In a spring-applied brake, this is the moving plate: springs press it on a lining ring of 96 x 76 mm, and a magnet pulls it back by 0.3 to 0.8 mm. The magnet's inner pole is a ring of 47 to 69 mm diameter and its outer pole one of 98 to 129 mm. Seven springs press it on the lining with 664 N at most, four on a 58 mm circle and three on a 110 mm circle. The plate slides on three fixed round posts, 10 mm thick, on a 112 mm circle at 90°, 210° and 330°, which also hold it against 11.5 Nm. A toothed hub of 45 mm turns in its middle. Two 4.5 mm rods of a hand release may pass at 0° and 180°, 59.5 mm from the axis. Damp air; 3,000 a year.

The plate is part of the magnet's circuit, so it is low-carbon steel, S235. It covers the poles at 129 mm outside, and its 48 mm bore clears the hub by 1.5 mm.

The thickness follows from the flux. The inner pole faces the plate with about 1,700 mm² after the spring seats. At its outer edge a 7 mm plate offers 2π x 34.5 x 7 = 1,517 mm², or 89% of that.

Three slots, 10.3 mm wide and open at the rim, run on the posts; each post takes 11.5 / 0.056 / 3 = 68 N. The slots end 50.5 mm from the axis, outside the lining's 48 mm, so the lining is backed all round. Two 7 mm slots clear the release rods.

The blank is laser cut and the guide slots are milled. Both faces are turned and ground, because one seats on the poles and the other brakes. Hard chrome protects them from rust and wear.

The model, in FreeCAD:

```python
"""Armature."""

import FreeCAD as App
import Part
from FreeCAD import Vector
from math import hypot

screw_r = 56
screw_angles = (90, 210, 330)
armature_d, armature_bore, armature_t = 129, 48, 7
guide_play, release_slot = 0.3, 7
release_x = 59.5
sleeve_d = 10


def armature(guide_w):
    body = Part.makeCylinder(armature_d / 2, armature_t)
    body = body.cut(Part.makeCylinder(armature_bore / 2, armature_t))
    for angles, r, width in ((screw_angles, screw_r - guide_play, guide_w), ((0, 180), release_x, release_slot)):
        h = width / 2
        end = Part.Arc(Vector(r, h, 0), Vector(r - h, 0, 0), Vector(r, -h, 0)).toShape()
        sides = Part.makePolygon([
            Vector(r, -h, 0),
            Vector(r + 2 * width, -h, 0),
            Vector(r + 2 * width, h, 0),
            Vector(r, h, 0),
        ])
        slot = Part.Face(Part.Wire([end] + sides.Edges)).extrude(Vector(0, 0, armature_t))
        for angle in angles:
            body = body.cut(slot.rotated(Vector(0, 0, 0), Vector(0, 0, 1), angle))
    corners = [
        e for e in body.Edges
        if e.BoundBox.ZLength > armature_t / 2
        and hypot(e.CenterOfMass.x, e.CenterOfMass.y) > armature_d / 2 - 0.1
    ]
    return body.makeFillet(1, corners)


result = armature(sleeve_d + guide_play)
Part.show(result)
```
